Two cranks, one on each end of a steel shaft, walk a toy robot's legs half a turn apart, and in mid-step one foot must be 7 mm higher than the other. Outward from the shaft's middle, the 3 mm shaft has a flat 1.1 mm from its axis between 11.8 mm and its end at 18 mm, with both ends' flats facing the same way; a greased plastic bearing, 6.55 mm inside and 9.6 mm outside, ends at 17.5 mm, and the leg's hub, with a 6.15 mm bore, runs from 19.25 to 27.6 mm and is kept on by a washer-head screw of 2.3 × 8 mm. If a child holds the leg, the crank sees up to 120 mN m. At 100,000 toys a year, 200,000 are needed, ideally all alike.

A 7 mm difference between opposed feet means a throw of 3.5 mm. I mould journal, disc and pin in one piece of acetal, which slides well in both plastic bores.

The socket's flat is parallel to the throw. Since the shaft's flats face the same way, turning the same crank round for the other end puts its pin opposite: one mould serves both sides and nobody has to time them. The socket is 2.95 mm, a press on the shaft.

At 120 mN m the pin pushes with 120 / 3.5 = 34 N, about 9 mm beyond the bearing. On the hollow 6.4 mm journal that gives some 13 MPa, even without the steel inside.

The 17 mm disc is centred on the pin. Its edge never comes nearer than 5 mm to the shaft's axis, so it always covers the bearing's end, and its face carries the leg's hub. The 6 mm pin has a pilot for the screw.

The part in OpenSCAD (millimetres):

```openscad
// Crank. Journal, eccentric disc and pin; the disc shows between pelvis and thigh. The socket's flat is parallel to the throw.

$fn = 96;
eps = 0.01;

PLAY = 0.1;  // on each side of a running or slip fit
PRESS = 0.05;  // on the diameter
PILOT_D = 1.8;
THROW = 3.5;
CRANKSHAFT_D = 3;
CRANKSHAFT_LENGTH = 36;
CRANKSHAFT_FLAT = 1.1;
JOURNAL_D = 6.4;
JOURNAL_START = 11.8;
CRANK_DISC = [17.6, 19.2];
CRANK_DISC_D = 17;
CRANK_PIN_D = 6;
BAR_X = [25.3, 27.6];

CRANK_PIN_END = BAR_X[1] + 2 * PLAY;

socket = (CRANKSHAFT_D - PRESS) / 2;
floor_z = CRANKSHAFT_LENGTH / 2;

function slope(depth, angle) = abs(depth) * tan(angle);

// A profile of [radius, height], closed on the axis and revolved about z.
module turned(profile) {
    rotate_extrude()
        polygon(concat(
            [[0, profile[0][1]]],
            profile,
            [[0, profile[len(profile) - 1][1]]]
        ));
}

// A peg standing on z = 0, with a lead-in.
module peg(length, diameter) {
    turned([
        [diameter / 2, -eps],
        [diameter / 2, length - 0.3],
        [diameter / 2 - 0.3, length]
    ]);
}

module pilot(depth, diameter = PILOT_D) {
    mouth = diameter / 2 + 0.03;
    turned([
        [mouth + 0.3, eps],
        [mouth + 0.3, 0],
        [mouth, -0.4],
        [mouth - slope(depth, 0.55), -depth]
    ]);
}

module crankshaft_socket() {
    translate([0, 0, JOURNAL_START - eps])
        linear_extrude(floor_z - JOURNAL_START + eps)
            difference() {
                circle(socket);
                translate([-2, CRANKSHAFT_FLAT])
                    square([4, 2]);
            }
    turned([
        [socket + 0.3, JOURNAL_START - eps],
        [socket + 0.3, JOURNAL_START],
        [CRANKSHAFT_FLAT - PLAY, JOURNAL_START + 0.8]
    ]);
}

difference() {
    union() {
        turned([
            [JOURNAL_D / 2 - 0.3, JOURNAL_START],
            [JOURNAL_D / 2, JOURNAL_START + 0.3],
            [JOURNAL_D / 2, CRANK_DISC[0] + eps]
        ]);
        translate([THROW, 0, CRANK_DISC[0]])
            cylinder(d = CRANK_DISC_D, h = CRANK_DISC[1] - CRANK_DISC[0]);
        translate([THROW, 0, CRANK_DISC[1]])
            peg(CRANK_PIN_END - CRANK_DISC[1], CRANK_PIN_D);
    }
    crankshaft_socket();
    translate([THROW, 0, CRANK_PIN_END])
        pilot(8.8);
}
```
